A band in a second colour runs along both sides of a laser cutting machine. This part is one length of it, in front of a flat steel cover 2 mm thick.

1. It continues a neighbouring length that runs from 240 to 425 above the floor.
2. It is 2247 long, so that it ends flush with the cover at one end.
3. The cover has four 6.6 mm holes for its fastening, at height 375, at ±341 and ±1023.5 from the strip's middle. Behind them there is room for a hand.
4. No fastener may show from outside.
5. Shoes and trolleys brush against it, and fitters handle it.
6. 240 a year, for left and right sides alike.

Nothing loads this strip but knocks, so a flat blank is enough. It is laser-cut from 2 mm DC01, like the cover behind it, and powder-coated in its own colour. A painted band on the cover itself would need masking over more than 2 m; a separate strip can also be replaced when it is scratched.

Height and length follow the neighbours: 185 x 2247 mm. Four 5 mm holes lie on the cover's pattern. M5 clinch studs are pressed into them from the front, with flush heads in the strip's colour, and nuts hold them from behind. The cover's 6.6 mm holes take up the scatter of that long row.

The outline's edges are broken by 0.3 mm for hands. The round holes stay sharp, since a clinch stud needs a full edge to grip. With its holes in a symmetrical row, the same piece turns round to fit either side.

The model, in OpenSCAD:

```openscad
// Side strip.

$fn = 96;

SHEET = 2;
EDGE_BREAK = 0.3;  // of the cut edges that a hand meets
CABINET_D = 208;
PLATE = 6;
BED_Y0 = CABINET_D + PLATE;
COVER_SEAMS = [BED_Y0, 3283, 5588, 7893];
STRIP_Z0 = 240;
STRIP_Z1 = 425;
STRIP_MARGIN = 57;
STUD_Z = 375;
eps = 0.01;

function row(count, pitch, middle = 0) =
    [for (k = [0 : count - 1]) middle + pitch * (k - (count - 1) / 2)];

// Length of the blue strip on the middle side cover.
function strip_length() = COVER_SEAMS[2] - 1 - (COVER_SEAMS[1] + STRIP_MARGIN);

function stud_ys(length) = row(4, (length - 200) / 3);

module block(x0, x1, y0, y1, z0, z1) {
    translate([x0, y0, z0])
        cube([x1 - x0, y1 - y0, z1 - z0]);
}

// A sheet with its outline chamfered on both sides.
module broken_sheet(t, y0, y1, z0, z1, size) {
    hull() {
        block(size, t - size, y0, y1, z0, z1);
        block(0, t, y0 + size, y1 - size, z0 + size, z1 - size);
    }
}

module side_strip(length, edge_break = EDGE_BREAK) {
    difference() {
        broken_sheet(SHEET, -length / 2, length / 2, STRIP_Z0, STRIP_Z1, edge_break);
        // clinch studs
        for (y = stud_ys(length))
            translate([-eps, y, STUD_Z])
                rotate([0, 90, 0])
                    cylinder(d = 5, h = SHEET + 2 * eps);
    }
}

side_strip(strip_length());
```
